- Axle and hinge pin in a toy robot's feet. The same pin serves rollers, pawls and ankle links.
- It spans two upright ABS cheeks. At the ankle these lie from 5.0 to 6.9 mm on each side of the foot's centre, with 1.98 mm holes.
- Between them, acetal hubs up to 9.2 mm long turn or rock on it; their bores are 2.15 mm.
- Worst load: 67 N from one ankle link, spread over a 9 mm hub.
- The pin must not turn or work its way out of the cheeks, and is pushed in from one side by hand press.
- Floor dust and a little grease.
- Six in a foot, twelve in a toy: 2.4 million a year.

At 2.4 million a year it has to be the simplest piece there is: a length of 2 mm C10C wire, cut and pointed on a heading machine. One length for every place means the line can't mix them up.

The ankle is the hardest case. With 11.9 mm between the middles of the cheeks and 67 N spread over 9 mm, the bending moment is 67/4 × (11.9 - 4.5) = 124 N·mm. On a 2 mm pin that is 124/0.785 = 158 MPa, comfortable for drawn steel.

A length of 14 mm spans both cheeks and ends within 0.2 mm of their outer faces. Bevels of 0.2 mm lead each end into its hole. The wire is only 0.02 mm larger than the holes, so a knurl is rolled near both ends, where the cheeks are; it bites into the ABS and stops the pin from turning. The middle stays smooth for the hubs.

CAD program (CadQuery, mm):

```python
"""Pin. The knurls near its ends, 2.1 mm across, are not drawn."""

import cadquery as cq

PIN_D = 2
PIN_L = 14
PIN_TIP = 0.2

result = (
    cq.Workplane("XY")
    .circle(PIN_D / 2)
    .extrude(PIN_L / 2, both=True)
    .faces("<Z or >Z")
    .edges()
    .chamfer(PIN_TIP)
)
```
